We need the case body of a sealed six-cell motorcycle battery, 300,000 a year. Heights are from its underside.

It stands in a tray 114 x 71 mm inside. Six plate groups go in from above at 17.8 mm pitch. Each is 14.6 mm thick and 63 mm wide, with tapered packing that fits walls of 0.5 degrees draft. The groups stand at a height of 3 mm, on feet 4 mm wide, 20 mm either side of the middle. Their straps, 16.2 mm long across the cell, lie between 99.6 and 104.2 mm.

A lid, 113 x 70 mm outside, rests on the body at 105.5 mm. Epoxy-filled grooves in it, 1.6 mm wide and 3.5 mm deep, take the upper edges of the outer wall and of every division between cells.

Inside are sulfuric acid, gas at up to 35 kPa and mats that press at 20 kPa. Adjacent cells must not share acid.

The body has to keep six groups squeezed and their acid apart. I mould it in ABS, which withstands the acid and bonds to epoxy, over six cores with 0.5 degrees of draft.

Partitions are 1 mm thick at the rim and grow to about 2.9 mm at the floor. Pressure from neighbouring cells largely balances across them. Nothing backs the end walls, so these are 3.5 mm thick, against 2.2 mm for the long walls and floor. They may still bulge by about 0.6 mm, which is to be tested.

The top 3 mm steps in to a tongue 1 mm thick. In a 1.6 mm groove that leaves 0.3 mm of epoxy a side, and 0.5 mm above the rim. A 0.25 mm chamfer leads it in.

Two rests across each floor, 0.8 mm high, carry the feet at 3 mm. They lift the packing clear of the 0.6 mm radius round the floor.

The model, in CadQuery:

```python
"""Container. Six cells, whose stiff walls keep the plate groups squeezed"""

import cadquery as cq

DRAFT = 0.5
CORE_DRAFT = 2
CELLS, CELL_PITCH, CELL_W, CELL_R = 6, 17.8, 65.4, 1.8
WALL, FLOOR, PARTITION, FOOT_R, FLOOR_R = 2.2, 2.2, 1, 1.5, 0.6
END_WALL = 3.5  # no neighbouring cell backs it; gas and mat pressure bulge it 0.6, which leaves 21 % of squeeze
REST_Y, REST_W, REST_H = 20, 2, 0.8
RIM_Z = 108.5
RIM_LEAD = 0.25
TONGUE_H = 3
CELL_L = CELL_PITCH - PARTITION
INNER_L = CELLS * CELL_PITCH - PARTITION
SKIRT_Z = RIM_Z - TONGUE_H
LID_R = 3.2

skirt = (
    cq.Sketch()
    .rect(INNER_L + 2 * END_WALL, CELL_W + 2 * WALL)
    .vertices()
    .fillet(LID_R)
)
container = (
    cq.Workplane("XY", origin=(0, 0, SKIRT_Z))
    .placeSketch(skirt)
    .extrude(-SKIRT_Z, taper=DRAFT)
    .faces("<Z")
    .edges()
    .fillet(FOOT_R)
)

# tongue for the lid's groove
tongue = (
    cq.Sketch()
    .rect(INNER_L + 2 * PARTITION, CELL_W + 2 * PARTITION)
    .vertices()
    .fillet(CELL_R + PARTITION)
)
container = container.union(
    cq.Workplane("XY", origin=(0, 0, SKIRT_Z))
    .placeSketch(tongue)
    .extrude(TONGUE_H, taper=DRAFT)
)

cells = (
    cq.Sketch()
    .rarray(CELL_PITCH, 1, CELLS, 1)
    .rect(CELL_L, CELL_W)
    .reset()
    .vertices()
    .fillet(CELL_R)
)
cores = (
    cq.Workplane("XY", origin=(0, 0, RIM_Z))
    .placeSketch(cells)
    .extrude(FLOOR - RIM_Z, taper=DRAFT)
    .faces("<Z")
    .edges()
    .fillet(FLOOR_R)
)
container = container.cut(cores).faces(">Z").edges().chamfer(RIM_LEAD)

# rests for the plates
rests = (
    cq.Workplane("XY", origin=(0, 0, FLOOR))
    .rarray(1, 2 * REST_Y, 1, 2)
    .rect(INNER_L, REST_W)
    .extrude(REST_H, taper=CORE_DRAFT)
)

result = container.union(rests)
```
